The landing skids of a small aircraft are open aluminium tubes, each with a soft foam foot pushed over its end. The ends need closing.

- Tube: 8 mm outside, 6 mm inside.
- Foot: 18 mm outside, flush with the tube's end. It must not creep off over the end.
- The ground is 9 mm below the tube's axis.
- Wet grass and grit; the closure is never removed.
- Needed: 800 a year.

A headed plug does both jobs: it closes the tube and stops the foam. I turn it from 10 mm aluminium 6061-T6 bar, the same metal as the tube, so wet grass sets up no galvanic pair.

The 10 mm head stands 1 mm proud of the tube all round, which catches the foam's inner edge. It still stays 4 mm clear of the ground. It is only 1.5 mm thick, since it carries little. The stem is 5.9 mm across and 8 mm long, which leaves 0.05 mm of glue all round in the 6 mm bore. Chamfers of 0.5 mm help the stem enter and take the sharp edge off the head.

The part in build123d (millimetres):

```python
"""Skid plug."""

from functools import cache
from build123d import *

SKID_D = 8
SKID_WALL = 1
PLUG_D, PLUG_HEAD, PLUG_L, PLUG_STEM = 10, 1.5, 8, SKID_D - 2 * SKID_WALL - 0.1
UP = (Align.CENTER, Align.CENTER, Align.MIN)
DOWN = (Align.CENTER, Align.CENTER, Align.MAX)


@cache
def make_skid_plug():
    with BuildPart() as plug:
        Cylinder(PLUG_D / 2, PLUG_HEAD, align=UP)
        Cylinder(PLUG_STEM / 2, PLUG_L, align=DOWN)
        ends = plug.edges().filter_by(GeomType.CIRCLE).sort_by(Axis.Z)
        chamfer([ends[0], ends[-1]], 0.5)
    return plug.part


result = make_skid_plug()
```
